- Holds a motor's power socket where a plug can be pushed in blind from outside. Datum: the encoder's rear face and the motor's axis; rearward positive, +y toward the plug.
- Socket: 12.4 × 4.2 mm body along y, centred at 4.1 mm, its back at y = 4 mm and its mouth at y = 20 mm. Its stops and barbs grip a bar between y = 8 and 13 mm, which it enters from −y.
- Four 1.3 mm leads arrive from −y at 3 mm pitch. The socket's crimps must not take their pull.
- Encoder: 36 mm across, with a 5 × 3.4 mm plug in its back at (11, −8) mm.
- Rear shield: rim at −10.75 mm, bore 41.4 mm there and narrowing forward by 2° a side, with two posts on the x axis that end at −25.25 mm, 6.4 mm wide there and widening forward by 2° a side.
- Cover: bore 43.5 mm at the encoder's back, end wall at 21.15 mm.
- 400 V class supply, about 100 °C.
- 20,000 a year, fitted by hand without tools.

The shield's rim and the cover's end wall face each other, so the holder can be trapped between them and needs no screws. With the drive's voltage beside it and some 100 °C, it is moulded in flame-retardant PBT with 30% glass.

A 1.5 mm plate lies just behind the encoder. Four legs run forward from it, 0.7 mm clear of the encoder. Their shoulders stop on the shield's rim, and their tips go on into its bore and straddle the posts, which fixes the angle. Two stays reach back to 0.2 mm short of the cover's wall.

The socket snaps under a bridge 5 mm wide, which takes the push and pull of the plug. A window in the plate lets the mould form the space beneath it without a slide.

Below the bridge, a comb grips the 1.3 mm leads, which are pressed into it once the socket has snapped in. Its gaps are 1.1 mm at the plate, and their draft opens them to 1.17 mm at the crimps' height, which leaves 0.13 mm of squeeze. Gaps of 1.2 mm would leave only 0.03 mm, less than a lead's tolerance, and a pull could reach the crimps. The comb stands at y = −12.5 to −9 mm, because the 16 mm long socket reaches back to y = −8 mm when its mouth is at the bridge. At y = −7.75 to −4.25 mm the comb would block a level socket, and leave a tilted one less than 0.1 mm to spare.

The plate is cut away for the leads and for the encoder's plug.

CAD program (CadQuery, mm):

```python
"""Socket holder. z = 0 is the plate's front, 0.5 mm behind the encoder's rear face. It is shut in between the shield's rim and the cover's end wall."""

from math import radians, tan
import cadquery as cq

DRAFT, CORE_DRAFT = 1, 2  # degrees: the comb and stays; the bore of the die-cast shield
STOCK = 0.6  # on the castings' machined faces
FLANGE_T = 9
HOUSING_Z, HOUSING_L = FLANGE_T, 155
LEAD_D = 1.3
SHIELD_Z, SHIELD_T = HOUSING_Z + HOUSING_L, 5
CUP_BORE = 41.4
COVER_SPIGOT_L = 4.5
SPIGOT_END = SHIELD_T + COVER_SPIGOT_L
POST_W = 7  # at the posts' foot; 6.6 at the legs' tips
POST_Z = -5
COVER_Z = SHIELD_Z + SHIELD_T
COVER_L = 39
COVER_WALL = 2.6
SPRING_PLATE_Z, SPRING_PLATE_T = SHIELD_Z + POST_Z, 0.25
ENCODER_FOOT = 1
ENCODER_Z = SPRING_PLATE_Z + SPRING_PLATE_T + ENCODER_FOOT
ENCODER_L = 24
ENCODER_END = ENCODER_Z + ENCODER_L
PLUG = (5, 3.4)
SENSOR_PLUG_AT = (11, -8)
SOCKET = (12.4, 4.2)
SOCKET_PITCH = 3
SOCKET_PLAY = 0.1
SOCKET_POLES = [SOCKET_PITCH * k for k in (-1.5, -0.5, 0.5, 1.5)]  # earth, U, V, W
HOLDER_Z, HOLDER_D, HOLDER_T, HOLDER_PLAY = ENCODER_END + 0.5, 43, 1.5, 0.1
LEG_BORE, LEG_W, LEG_END, LEG_DRAFT = 37.4, 8, POST_Z - 3, 0.5
BRIDGE_Y, BRIDGE_W, COMB_Y, COMB_H, NOTCH_W, NOTCH_Y, STAY_D = 8, 5, -10.75, 3.5, 18, -15, 3.4


def slope(angle):
    return tan(radians(angle))


def section(*points):
    """Half section of a round piece, from (diameter, z) corners."""
    return cq.Workplane("XZ").polyline([(d / 2, z) for d, z in points]).close()


def cup_bore(z):
    """Diameter of the shield's cast bore; z counts from the shield's joint with the housing, at SHIELD_Z."""
    return CUP_BORE - 2 * (SPIGOT_END + STOCK - z) * slope(CORE_DRAFT)


BRIDGE_SPAN, BRIDGE_H = SOCKET[0] + 2 * SOCKET_PLAY, HOLDER_T + SOCKET[1] + SOCKET_PLAY


def bridge_core():
    """The room under the holder's bridge, which the mould forms through a window in the plate."""
    spread = 2 * BRIDGE_H * slope(LEG_DRAFT)
    return (
        cq.Workplane("XY")
        .center(0, BRIDGE_Y + BRIDGE_W / 2)
        .rect(BRIDGE_SPAN + spread, BRIDGE_W + 1 + spread)
        .extrude(BRIDGE_H, taper=LEG_DRAFT)
    )


shoulder, tip = (SHIELD_Z + z - HOLDER_Z for z in (SPIGOT_END, LEG_END))
lean, stay = 2 * slope(LEG_DRAFT), COVER_Z + COVER_L - COVER_WALL - HOLDER_Z - HOLDER_T - 2 * HOLDER_PLAY

notch = (
    cq.Workplane("XY")
    .center(0, NOTCH_Y - NOTCH_W / 2)
    .rect(NOTCH_W, NOTCH_W)
    .extrude(HOLDER_T)
    .edges("|Z")
    .fillet(2)
)
plug_window = (
    cq.Workplane("XY")
    .center(*SENSOR_PLUG_AT)
    .rect(PLUG[0] + 2, PLUG[1] + 3)
    .extrude(HOLDER_T)
    .edges("|Z")
    .fillet(1)
)
plate = cq.Workplane("XY").circle(HOLDER_D / 2).extrude(HOLDER_T).cut(notch).cut(plug_window)

# Four legs pilot in the shield's bore, stop on its rim and straddle its posts
leg_bars = (
    cq.Workplane("XY")
    .rarray(1, POST_W + LEG_W + tip * lean - 2 * HOLDER_PLAY, 1, 2)
    .rect(2 * HOLDER_D, LEG_W)
    .extrude(tip, taper=LEG_DRAFT)
)
legs = (
    section(
        (LEG_BORE, 0),
        (HOLDER_D, 0),
        (HOLDER_D + shoulder * lean, shoulder),
        (cup_bore(SPIGOT_END) - 2 * HOLDER_PLAY, shoulder),
        (cup_bore(LEG_END) - 2 * HOLDER_PLAY, tip),
        (LEG_BORE - tip * lean, tip),
    )
    .revolve(360, (0, 0, 0), (0, 1, 0))
    .intersect(leg_bars)
)

# Bridge that the socket snaps into, and clear of its way in a comb that grips its leads
bridge = (
    cq.Workplane("XY", origin=(0, BRIDGE_Y + BRIDGE_W / 2, HOLDER_T))
    .rect(BRIDGE_SPAN + 2 * HOLDER_T, BRIDGE_W)
    .extrude(BRIDGE_H, taper=LEG_DRAFT)
)
comb = (
    cq.Workplane("XY", origin=(0, COMB_Y, HOLDER_T))
    .rarray(SOCKET_PITCH, 1, len(SOCKET_POLES) + 1, 1)
    .slot2D(COMB_H, SOCKET_PITCH - LEAD_D + 0.2, 90)  # draft leaves 0.13 of the squeeze at the crimps' height
    .extrude(COMB_H, taper=DRAFT)
)

# Stays that end just short of the cover's end wall
stays = (
    cq.Workplane("XY", origin=(0, 0, HOLDER_T))
    .pushPoints([(LEG_BORE / 2 - 1, 0), (1 - LEG_BORE / 2, 0)])
    .circle(STAY_D / 2)
    .extrude(stay, taper=DRAFT)
)

result = plate.union(legs).union(bridge).cut(bridge_core()).union(comb).union(stays)
```
